- Main spool of the valve that reverses a grinder's table. Pilot oil on its ends throws it 8 mm to either side of its middle.
- Bore: 20 mm in cast iron, closed by flat caps 180 mm from the middle, which stop the spool.
- Ports, from the middle: supply at 0, table lines at ±20, exhausts at ±40, all 8 mm wide.
- Pilot ports, 6 mm wide: free outlets at -60 and +97, throttled ones at ±167 mm.
- In the middle, supply and exhausts must be shut.
- On each throw the spool should jump until the supply has just shut, then creep on through the throttled port. That gives the table its dwell.
- Oil at 10 bar, filtered to 10 µm, up to 10.6 l/min.
- It shifts at every stroke, two shifts a day. 200 a year.

Every land edge follows from a port. The middle land is 14 mm long on the 8 mm supply port, a lap of 3 mm each way. Thrown 8 mm, it opens 5 mm of the port. The outer lands begin at ±33 mm and lap the exhausts by the same 3 mm.

They end at -66 and +103 mm, 3 mm past the free outlets. Coming from a full throw, the spool moves 5 mm freely. Then the supply port and the free outlet shut together, and the rest is creep. The outlets lie unevenly, so one land is 33 mm long and the other 70.

The 14 mm stubs reach the caps and let oil from the throttled ports past them. Even with a stub against its cap, 160 mm² at 10 bar starts the spool with 160 N.

It is turned from 42CrMo4, nitrided against wear and ground to 19.97 mm. The 0.03 mm clearance keeps leakage low without a seal.

The model, in CadQuery:

```python
"""Reversing spool."""

import cadquery as cq

LAPPED = 0.03
BLOCK_X = (-125, 235)
PILOT_X = 15
MAIN_SPOOL_X = 55
MAIN_SPOOL_D = 20
SPOOL_PITCH = 20
MAIN_SPOOL_STROKE = 8
SIDES = (-1, 1)
PILOT_PORTS = [PILOT_X + k * SPOOL_PITCH for k in range(-2, 3)]
JUMP_PORTS = (PILOT_PORTS[1], 152)
JUMP_LAP = 6


def valve_spool(d, travel, supply_x, land, ends):
    """Five ways: a land on the supply, and a neck to each side of it. ends: how far along the bed its outer lands reach."""
    half, middle = (BLOCK_X[1] - BLOCK_X[0]) / 2 - travel, supply_x - sum(BLOCK_X) / 2
    far, (left, right) = 2 * SPOOL_PITCH - land, (x - sum(BLOCK_X) / 2 for x in ends)
    spool = (
        cq.Workplane("XY")
        .circle((d - 6) / 2)
        .extrude(half, both=True)
        .faces("<Z or >Z")
        .edges()
        .chamfer(0.5)
    )
    for low, high in ((left, middle - far), (middle - land, middle + land), (middle + far, right)):
        spool = spool.union(
            cq.Workplane("XY", origin=(0, 0, low)).circle((d - LAPPED) / 2).extrude(high - low)
        )
    return spool


result = valve_spool(
    MAIN_SPOOL_D,
    MAIN_SPOOL_STROKE,
    MAIN_SPOOL_X,
    MAIN_SPOOL_STROKE - 1,
    [x + s * JUMP_LAP for s, x in zip(SIDES, JUMP_PORTS)],
)
```
